This panel closes a small robot's 140 mm wide frame, carries its head and display above, and its controller below. Datum: midway between the front frame screws, x left, y rearward, in mm. M3 screws join it to frame flanges at (±58, 0) and (±58, 121), to the head's feet at the front pair and (±58, 36), to display stays at (±55, 94) and (±55, 108), and to controller pillars at (18.5, 58.6), (-29.8, 57.4), (13.4, 6.5) and (-14.5, 6.5). A snap-in switch (19 x 12.7) sits at (33.5, 111) and an 8 mm charge socket at (33.5, 92). A 16 x 8 mm USB plug and loose leads must pass through towards the rear, a flat six-core cable rises past the front edge near x = 27, and cables on top need tying down. Someone may press on the head with 80 N; 200 a year.

Everything here meets one plane, so the part stays a flat blank: 1.5 mm aluminium 5052-H32, 140 x 145 mm, laser-cut with no bends. An 80 N push arrives through the head's feet at x = ±58, close to the frame's sides, so the thin middle is hardly loaded.

The feet and stays screw down from above into six clinch nuts, in 4.2 mm holes. They can then be removed without opening the frame. The frame and controller screws pass through 3.4 mm holes.

Two windows with 4 mm corners take the cables. The 15 x 34 mm one lets the USB plug through lengthwise; the 34 x 20 mm one takes the loose leads. A notch 26 mm wide and 4 mm deep in the front edge gives the flat cable its way up.

Of the 3.2 mm slots, the two at x = -41 and -13 take a cable tie between them.

The model, in CadQuery:

```python
"""Top deck, its underside on z = 0. The origin lies 5 mm behind the brief's datum, so each y here is the brief's less 5."""

import math
from itertools import product as grid
import cadquery as cq

SIDES = (1, -1)
M3_HOLE = 3.4
CLINCH_HOLE = 4.2
SLOT_W = 3.2
SIDE_T = 2
SHEET_T = 1.5
INNER_X = 68
DECK_Y = (-15, 130)
OUTER_X = INNER_X + SIDE_T
DECK_SCREW_X, DECK_SCREW_Y, FOOT_SCREW_Y = 58, (-5, 116), 31
TIE_X = (-41, -13)
DECK_SLOTS = [((-46, 10), (46, 10)), ((-46, 59), (46, 59)), *(((x, y), (x, 44)) for x, y in zip(TIE_X, (19, 30))), ((-20, 30), (-20, 44)), ((10, 22), (10, 44)), ((17, 28), (17, 39)),
              ((30, 30), (30, 44)), ((37, 30), (37, 44)), ((-62, 42), (-62, 86)), ((62, 42), (62, 86)), ((-23, 65), (-23, 110)), ((-16, 70), (14, 70)),
              ((-46, 121), (-6, 121)), ((6, 121), (46, 121))]
DECK_WINDOWS, WINDOW_CORNER, DECK_NOTCH_X, DECK_NOTCH = [((2, 100), 34, 20), ((-36.5, 83), 15, 34)], 4, 27, (26, 4)  # cable ways
SWITCH_AT = (33.5, 106)
SWITCH_HOLE = (19.2, 12.9)
JACK_AT = (33.5, 87)
JACK_D = 8
STAY_X = 55
STAY_SCREW_Y = (89, 103)
UNO_AT = (21, 67.6)
UNO_REAR_HOLES = [(14, 2.5), (15.2, 50.8)]
UNO_FRONT_HOLES = [(66.1, 7.6), (66.1, 35.5)]


def rounded_plate(centre, w, l, corner):
    """A plate of the sheet's thickness with rounded corners."""
    return cq.Workplane("XY").moveTo(*centre).rect(w, l).extrude(SHEET_T).edges("|Z").fillet(corner)


def holes(body, places, d):
    return body.pushPoints(places).circle(d / 2).cutBlind(SHEET_T)


def slot(body, a, b, width=SLOT_W):
    """A round-ended slot from end a to end b."""
    dx, dy = b[0] - a[0], b[1] - a[1]
    middle = ((a[0] + b[0]) / 2, (a[1] + b[1]) / 2)
    return (
        body.pushPoints([middle])
        .slot2D(math.hypot(dx, dy), width, math.degrees(math.atan2(dy, dx)))
        .cutBlind(SHEET_T)
    )


def deck_nuts():
    """The clinch nuts under the deck: one for each head foot, two for each display stay."""
    return [(s * DECK_SCREW_X, FOOT_SCREW_Y) for s in SIDES] + [(s * STAY_X, y) for s, y in grid(SIDES, STAY_SCREW_Y)]


part = rounded_plate((0, sum(DECK_Y) / 2), 2 * OUTER_X, DECK_Y[1] - DECK_Y[0], 3)
for a, b in DECK_SLOTS:
    part = slot(part, a, b)
for centre, w, l in DECK_WINDOWS:
    part = part.cut(rounded_plate(centre, w, l, WINDOW_CORNER))
part = part.cut(rounded_plate((DECK_NOTCH_X, DECK_Y[0]), DECK_NOTCH[0], 2 * DECK_NOTCH[1], 2))
part = part.pushPoints([SWITCH_AT]).rect(*SWITCH_HOLE).cutBlind(SHEET_T)
part = holes(part, [JACK_AT], JACK_D + 0.2)
part = holes(part, [(s * DECK_SCREW_X, y) for s, y in grid(SIDES, DECK_SCREW_Y)], M3_HOLE)
part = holes(part, deck_nuts(), CLINCH_HOLE)
part = holes(part, [(UNO_AT[0] - y, UNO_AT[1] - x) for x, y in UNO_REAR_HOLES + UNO_FRONT_HOLES], M3_HOLE)

result = part
```
